A pool robot collects its dirt in two lift-out cartridges, and this is the body of one. It drops over an upright intake in the robot's tub, 157 x 25 mm outside and 9 mm high, whose centre lies 36 mm to one side of the cartridge's own. From the intake's top, guides in the tub leave 251.6 x 50.6 mm at the foot and widen upward. It must hold two filter panels of 245 x 165 x 9 mm upright along its long sides, let water out through them, and take a rubber flap over its inlet and a snap-on top. Half a kilogram of wet grit may lie in it when it is lifted. Chlorinated water; 40,000 a year.

The panels fix the size: 250 x 49 mm at the foot and 168 mm high, with 2.2 mm walls that lean out 0.6 degrees so that it leaves the mould and the tub easily. Polypropylene stands up to chlorine and to being knocked clean.

Both long sides are open windows for the panels. That would leave the end walls loose, so rails 10 mm high tie them together at the rim. Ribs inside keep the panels against the sides.

Below, an 8 mm skirt surrounds the intake with about 0.4 mm to spare on each side and a flared mouth, so little water slips past. The inlet rises to a seat 16 mm above, where the flap lies on screw bosses. Grit settles round that seat and stays in when the cartridge is lifted. Lips on the end walls catch the top's hooks.

The model, in CadQuery:

```python
"""Cartridge holder."""

import math
import cadquery as cq

THIN = 2.5
DRAFT, RIB_DRAFT = 1.0, 0.6
PILOT = 0.8  # core hole over the size of a thread-forming screw
INTAKE_X, INTAKE_L, INTAKE_W = -36, 152, 20
BAY_L, BAY_W, BAY_H, BAY_WALL = 250, 49, 168, 2.2
SKIRT_H, RAIL_H, HOOK_W, HOOK_L, HOOK_GRIP = 8, 10, 16, 20, 1.3
FILTER_T = 9
FLAP_Z = 16
FLAP_SCREWS = [(INTAKE_X + dx, 9.9) for dx in (-60, 0, 60)]


def slope(degrees):
    return math.tan(math.radians(degrees))


def oblong(w, h, z, radius=0, x=0, y=0):
    outline = cq.Sketch().rect(w, h)
    if radius:
        outline = outline.vertices().fillet(radius)
    return outline.moved(cq.Location((x, y, z)))


def prism(w, h, start, end, draft=DRAFT, radius=0, x=0, y=0):
    """An oblong block, w by h at start and drawn in by the draft at end."""
    gap = abs(end - start) * slope(draft)
    return (
        cq.Workplane()
        .placeSketch(
            oblong(w, h, start, radius, x, y),
            oblong(w - 2 * gap, h - 2 * gap, end, radius and max(radius - gap, 0.3), x, y),
        )
        .loft(ruled=True)
    )


def pegs(d, start, end):
    """Bosses or core pins at the flap's screws, d across at start and drawn in toward end."""
    length = abs(end - start)
    cone = cq.Solid.makeCone(
        d / 2,
        d / 2 - length * slope(RIB_DRAFT),
        length,
        cq.Vector(0, 0, start),
        cq.Vector(0, 0, math.copysign(1, end - start)),
    )
    return cq.Workplane().pushPoints(FLAP_SCREWS).eachpoint(lambda loc: cone.moved(loc), True)


def bay(depth, top):
    """The cartridge's outside, depth into its walls; it widens upward."""
    return prism(BAY_L - 2 * depth, BAY_W - 2 * depth, THIN if depth else 0, top, -RIB_DRAFT)


BAY_END, BAY_SIDE = (size / 2 + BAY_H * slope(RIB_DRAFT) for size in (BAY_L, BAY_W))  # at the rim
PANEL_BACK = BAY_WALL + FILTER_T + 0.2  # from the cartridge's side to the ribs behind a filter panel

# rails that tie the end walls
rails = prism(2 * BAY_END - 1, 2 * (BAY_SIDE + BAY_WALL), BAY_H, BAY_H - RAIL_H, RIB_DRAFT, 2)

# for the top's hooks
lip = (
    cq.Workplane("XZ")
    .polyline([
        (BAY_END - 1, BAY_H),
        (BAY_END + HOOK_GRIP + 0.2, BAY_H),
        (BAY_END + HOOK_GRIP, BAY_H - HOOK_L),
        (BAY_END - 1, BAY_H - HOOK_L),
    ])
    .close()
    .extrude(9, both=True)
    .intersect(prism(300, HOOK_W + 1, BAY_H, BAY_H - HOOK_L, RIB_DRAFT))
)

holder = bay(0, BAY_H).union(rails).union(lip).union(lip.mirror("YZ"))

# the inside, less what stands on the floor
inside = (
    bay(BAY_WALL, BAY_H + 1)
    .cut(prism(INTAKE_L + 0.6, 18.6, 1, FLAP_Z, radius=4, x=INTAKE_X))
    .cut(pegs(6.5, 1, FLAP_Z))
)
for side in (1, -1):
    for way in (1, -1):
        rib_x, rib_y = side * (BAY_L / 2 - 2), way * (BAY_W / 2 - PANEL_BACK - 1.6)
        inside = inside.cut(prism(18, 3.2, 1, 100, 0.5, x=rib_x, y=rib_y))
holder = holder.cut(inside)

# bay windows
window_outline = (
    cq.Sketch()
    .polygon([
        (BAY_L / 2 - 10, 10),
        (BAY_L / 2 - 8.2, BAY_H + 1),
        (-BAY_L / 2 + 8.2, BAY_H + 1),
        (-BAY_L / 2 + 10, 10),
        (BAY_L / 2 - 10, 10),
    ])
    .vertices("<Y")
    .fillet(3)
)
window = (
    cq.Workplane("XZ", origin=(0, -15, 0))
    .placeSketch(window_outline)
    .extrude(15)
    .intersect(bay(0, BAY_H + 1))
)
holder = holder.cut(window).cut(window.mirror("XZ"))

# cored holes for thread-forming screws
holder = holder.cut(pegs(3 * PILOT + (FLAP_Z - 4) * slope(RIB_DRAFT), FLAP_Z, 4))

# skirt round the frame's intake
holder = holder.union(prism(INTAKE_L + 11.2, INTAKE_W + 11.2, 0, -SKIRT_H, radius=8.6, x=INTAKE_X))
rows = ((0, 0), (3 - SKIRT_H, 0.1), (-SKIRT_H, 1.6))
socket = (
    cq.Workplane()
    .placeSketch(*(
        oblong(INTAKE_L + 5.8 + 2 * wider, INTAKE_W + 5.8 + 2 * wider, z, 6 + wider, INTAKE_X)
        for z, wider in rows
    ))
    .loft(ruled=True)
)
holder = holder.cut(socket)
holder = holder.cut(prism(INTAKE_L - 3.6, 14.4, 0, FLAP_Z + 1, radius=2, x=INTAKE_X))

result = holder
```
